If a robot's lift runs past its lower limit, the ball nut must land on something soft instead of on steel. Design that cushion for the foot of the upright screw.

- The screw is 20 mm across and turns at up to 6,900 rpm; the cushion must stay in place on it.
- It rests on a steel collar 30 mm across. Heights are from the collar's upper face.
- The nut's underside, 39 mm across, comes down to 20 mm in normal work and must not touch. It should meet the cushion within the next 3 mm.
- The drive can press with 500 N.
- Grease from the screw reaches it.
- Screw heads beside the collar leave a circle of 34 mm free.
- 1,000 a year.

A plain ring does this job, so I saw it from urethane tube (TPU), which is tough and stands grease. No mould is needed.

Its height is 18 mm. That leaves 2 mm under the nut's lowest working place, and uses the rest of the height for urethane that can yield.

The outside is 30 mm, the same as the collar, so the whole ring is supported and stays inside the free circle. The bore is 19.5 mm on a 20 mm screw: the stretch holds the ring in place and lets it turn with the screw. Under 500 N the face carries 500 / 393 mm² = 1.3 N/mm². How far it yields, and what speed of impact it survives, has to be tested.

CAD program (CadQuery, mm):

```python
"""Screw damper."""

import cadquery as cq

STRETCH = 0.5  # a damper's bore is under its shaft
BALL_SCREW_D = 20
DAMPER_D = 30
DAMPER_H = 18

d = DAMPER_D
bore_d = BALL_SCREW_D - STRETCH
height = DAMPER_H

result = cq.Workplane("XY").circle(d / 2).circle(bore_d / 2).extrude(height)
```
